A pump rotor that turns at 18,000 rpm is balanced in two planes. The upper one is in its disc; this part provides the lower one, under the motor. Distances are downward from the lower face of the motor's rotor core.

- The shaft is Ø32.04 mm, down to 20 mm.
- A copper end ring of the motor, Ø37 mm inside and Ø54.8 outside, fills 0 to 8 mm. It must not be loaded or touched.
- The fixed winding surrounds all this with a Ø61.6 mm opening.
- Small trim weights must be added at chosen angles from below, on the balancing machine, and must not fly off.
- The part may not creep on the shaft. It runs in oil mist and draining oil.
- We build 500 pumps a year.

The copper end ring must not be loaded, so this ring has a Ø36 neck that passes inside the end ring, 0.5 mm clear all round, and seats on the core itself. The neck is 9 mm long, which keeps the rim 1 mm below the copper.

The rim is Ø52 × 9 mm, 4.8 mm clear of the winding. Eight M4 holes on Ø44 run through it, parallel to the shaft, and take set screws as weights. Spin pushes a screw against the side of its hole, not out along the thread. In a through hole a set screw has nothing to be tightened against, so each is fixed with thread locker, or it could work loose.

It is turned from 303 stainless bar, with rim and bore in one chucking so that the ring adds little unbalance of its own. The bore is 0.04 mm tight on the shaft. At 49 m/s the rim carries about 8,000 × 49² = 19 MPa, which opens the bore by only 19 / 193,000 × 32 = 0.003 mm. Heat takes more, as stainless swells more than the steel shaft: at 150 °C, 130 K warmer than when fitted, (17 − 12) × 10⁻⁶ × 130 × 32 = 0.021 mm. That leaves 0.016 mm, so the grip stays.

The model, in OpenSCAD:

```openscad
// Balance ring. Pressed up against the motor's core. Screws in it and in the disc trim the whole rotor in two planes.
// z points up from the ring's lower face, which lies 18 mm below the core's lower face.

$fn = 96;
eps = 0.01;

BALANCE_D = 52;
BALANCE_T = 9;
BALANCE_L = 18;
BALANCE_HOLES = [22, 8, 0];  // the lower plane for trimming the balance: radius, count, first angle
MOTOR_SEAT_D = 32;
END_RING_BORE = 37;

r = MOTOR_SEAT_D / 2;
rim = BALANCE_D / 2;
spigot = END_RING_BORE / 2 - 0.5;
fillet = 0.5;
chamfer = 0.5;

module pattern(holes) {
    for (k = [0 : holes[1] - 1])
        rotate([0, 0, holes[2] + 360 * k / holes[1]])
            translate([holes[0], 0, 0])
                children();
}

module bore(d, depth) {
    translate([0, 0, -eps])
        cylinder(d = d, h = depth + 2 * eps);
}

module ring() {
    rotate_extrude()
        polygon(concat(
            [[r, 0], [rim, 0], [rim, BALANCE_T]],
            [for (i = [0 : 12])
                let (a = 270 - 90 * i / 12)
                [spigot + fillet + fillet * cos(a), BALANCE_T + fillet + fillet * sin(a)]],
            [[spigot, BALANCE_L], [r + chamfer, BALANCE_L], [r, BALANCE_L - chamfer]]
        ));
}

difference() {
    ring();
    pattern(BALANCE_HOLES) bore(4, BALANCE_T);
}
```
